- Keeps dirt and wash water out of the recess over a screw head, on the underside of a food-plant gearmotor.
- Recess: 20.2 mm across at the mouth, 20.0 at the floor, 4 mm deep from the lowest line of the underside. The underside is curved (221 mm radius across, 1.2° of draft lengthwise), so at the recess's wall the depth is only 3.66 to 3.85 mm.
- The screw head forms the floor. Its hexagon socket is 5 mm across flats and 3.5 mm deep.
- The cap must end flush or slightly sunk, stay in under a water jet, and come out with a pick for service.
- Splashes of gear oil and cleaning agent; 5,000 a year.

Nothing but its own squeeze can hold this cap, so it is moulded in nitrile rubber, which also stands the oil. The disc is 20.5 mm across at its outer face and tapers slightly with the recess, so it is squeezed by about 0.14 mm a side. At 3.5 mm high it rests on the screw head and ends 0.5 mm below the skin's lowest line. Its face is flat and the skin curves up to either side, where the recess is only 3.66 mm deep: there a disc 3.8 mm high would stand up to 0.14 mm proud, and miss the need to end flush or sunk. At 3.5 mm it ends 0.16 to 0.35 mm below the skin all round its edge. The squeeze thickens the rubber by 0.1 mm at most, which still leaves it sunk.

A stem 3 mm long enters the screw's socket. It is 5.7 mm thick at its root, so the 5 mm flats bite into it and give a second grip. It also fills most of the socket, where dirt would otherwise collect. The socket is 3.5 mm deep, so the stem does not bottom. The inner edge and the stem's tip are tapered to lead the cap in by thumb.

CAD program (OpenSCAD, mm):

```openscad
// Screw cap. Keeps dirt off the central screw: a rubber disc with a stem that is squeezed into the screw's socket. Its outer face lies on z = 0.

$fn = 96;

cap_d = 20;
cap_h = 4;
cap_squeeze = 0.25;

rim = cap_d / 2 + cap_squeeze;
top = cap_h - 0.5;  // the skin curves up by 0.34 at the recess's wall, and the flat face stays below it

module cap() {
    rotate_extrude()
        polygon([
            [0, 0],
            [rim, 0],
            [rim - 0.1, top - 0.8],
            [rim - 0.8, top],
            [2.85, top],
            [2.75, top + 2.3],
            [2.3, top + 3],
            [0, top + 3]
        ]);
}

cap();
```
